To change a milling machine's feed range, a sliding rod has to carry a pair of gears 26 mm along their shaft at standstill. The rod is 12 mm in diameter. From its axis, the gears' axis lies 107.8 mm to the side and 21.7 mm lower, and the straight line between them is clear. The gears' hub has a groove 8 mm wide, with a 30 mm floor between 40 mm collars; a gear of 148 mm diameter starts 4 mm behind it. Reckon with 100 N at the groove. The part works in oil, and 300 are made a year.

The fork is a flat arm, 110 mm from rod to gear axis, cast in iron and parted in the middle of its thickness. The blade is cast 11 mm thick and milled to 7.8 mm, which leaves 0.2 mm of play in the groove.

Its jaw is milled from a solid 44 mm boss. It fits round the groove's floor with 0.3 mm of clearance, reaches 4.7 mm in behind the collars, and stays open on the far side so that the fork can be pushed on from the rod's side.

At the rod, a 24 mm boss is also 24 mm long, to hold the arm square. It stands well outside the large gear's rim. An M6 set screw clamps it.

The push bends the blade across its thin side. At the boss, 100 N x 98 mm on an 18 x 7.8 mm section gives 54 MPa, acceptable for grey iron.

The part in FreeCAD (millimetres):

```python
"""Range feed fork.

The rod, here called the rack, and the gears' shaft run along y; z is up.
The rod's axis lies at x = -345, z = -234, and the groove's middle at y = -192; the large gear is toward +y.
"""

import FreeCAD as App
import Part
from FreeCAD import Vector
from math import cos, radians, sin, tan


def cast_boss(at, d, foot, top):
    """A round boss along y with draft; d holds at the top."""
    height = abs(top - foot)
    boss = Part.makeCone(d / 2 + height * tan(radians(DRAFT)), d / 2, height)
    turn = -90 if top > foot else 90
    boss.Placement = App.Placement(Vector(at[0], foot, at[1]), App.Rotation(Vector(1, 0, 0), turn))
    return boss


def beside(centre, distance, angle):
    """A shaft's place (x, z) from its neighbour's; the angle counts from +z toward +x."""
    return (centre[0] + distance * sin(radians(angle)), centre[1] + distance * cos(radians(angle)))


def centres(module, pair):
    return module * sum(pair) / 2


DRAFT = 1.2
FIRST_PAIRS = [(29, 55), (34, 50), (24, 60)]  # teeth, module 2; the drivers slide
RANGE_PAIRS = [(18, 72), (60, 30)]  # teeth, module 2; the driven gears slide
FEED_INPUT = (24, 66)
FEED_SECOND_PAIRS = [(35, 49), (50, 34), (23, 61)]  # teeth, module 2; these drivers slide too
FEED_MOTOR_AT = (-30, -305)
FEED_1 = beside(FEED_MOTOR_AT, centres(2, FEED_INPUT), -90)
FEED_2 = beside(FEED_1, centres(2, FIRST_PAIRS[0]), -135)
FEED_3 = beside(FEED_2, centres(2, FEED_SECOND_PAIRS[0]), -75)
FEED_4 = beside(FEED_3, centres(2, RANGE_PAIRS[0]), 15)
FEED_HEAD = (40, 30, 4, 8)
FEED_CLUSTER_Y = (-254, -358, -184)
FEED_SLIDERS = (FEED_1, FEED_2, FEED_4)
FEED_DIAL_AT = (-345, -300)
RACK_D = 12
RACK_PAIRS = [(90, 22, 50), (180, 58, 30), (0, 66, 38)]  # for each fork, its rack's angle and radius about FEED_DIAL_AT; the last figure is not used here
FORK_RACKS = [beside(FEED_DIAL_AT, pair[1], pair[0]) for pair in RACK_PAIRS]
FEED_FORK_Y = [y - FEED_HEAD[2] - FEED_HEAD[3] / 2 for y in FEED_CLUSTER_Y]


def feed_fork_casting(k):
    """Parted in the middle of the blade, which has stock on both faces; the jaw is milled from the solid."""
    y, half, (x, z) = FEED_FORK_Y[k], FEED_HEAD[3] / 2 + 1.5, FEED_SLIDERS[k]
    rack = FORK_RACKS[k]

    # the blade's section, swept from the rack to the jaw; its ends lie inside the bosses
    start = Vector(rack[0], y, rack[1])
    run = Vector(x, y, z) - start
    across = Vector(-run.z, 0, run.x)
    across.normalize()
    wide = 9
    narrow = wide - half * tan(radians(DRAFT))
    section = [(-narrow, -half), (narrow, -half), (wide, 0), (narrow, half), (-narrow, half), (-wide, 0)]
    corners = [start + across * u + Vector(0, v, 0) for u, v in section]
    blade = Part.Face(Part.makePolygon(corners + corners[:1])).extrude(run)

    bosses = []
    for side in (-1, 1):
        bosses.append(cast_boss((x, z), 44, y, y + side * half))
        bosses.append(cast_boss(rack, 24, y, y + side * 14))
    return blade.multiFuse(bosses).removeSplitter()


k = 2

y, half = FEED_FORK_Y[k], FEED_HEAD[3] / 2 - 0.1
rack, (x, z), jaw = FORK_RACKS[k], FEED_SLIDERS[k], FEED_HEAD[1] / 2 + 0.3

# milled faces of the blade and of the rack's boss
milled = Part.makeBox(600, 2 * half, 600, Vector(-600, y - half, -600))
milled = milled.fuse(Part.makeCylinder(13, 24, Vector(rack[0], y - 12, rack[1]), Vector(0, 1, 0)))
fork = feed_fork_casting(k).common(milled)

# the jaw, open toward +x
low = y - half - 1
arc = Part.Arc(Vector(x, low, z + jaw), Vector(x - jaw, low, z), Vector(x, low, z - jaw)).toShape()
sides = Part.makePolygon([
    Vector(x + u, low, z + v)
    for u, v in [(0, -jaw), (4, -jaw), (4, -25), (25, -25), (25, 25), (4, 25), (4, jaw), (0, jaw)]
])
opening = Part.Face(Part.Wire([arc] + sides.Edges)).extrude(Vector(0, 2 * half + 2, 0))

rack_hole = Part.makeCylinder(RACK_D / 2, 26, Vector(rack[0], y - 13, rack[1]), Vector(0, 1, 0))
pin_hole = Part.makeCylinder(3, 14, Vector(rack[0] - 14, y, rack[1]), Vector(1, 0, 0))
pin_hole.rotate(Vector(rack[0], y, rack[1]), Vector(1, 0, 0), 45)

fork = fork.cut(opening).cut(rack_hole).cut(pin_hole)

result = fork.removeSplitter()
Part.show(result)
```
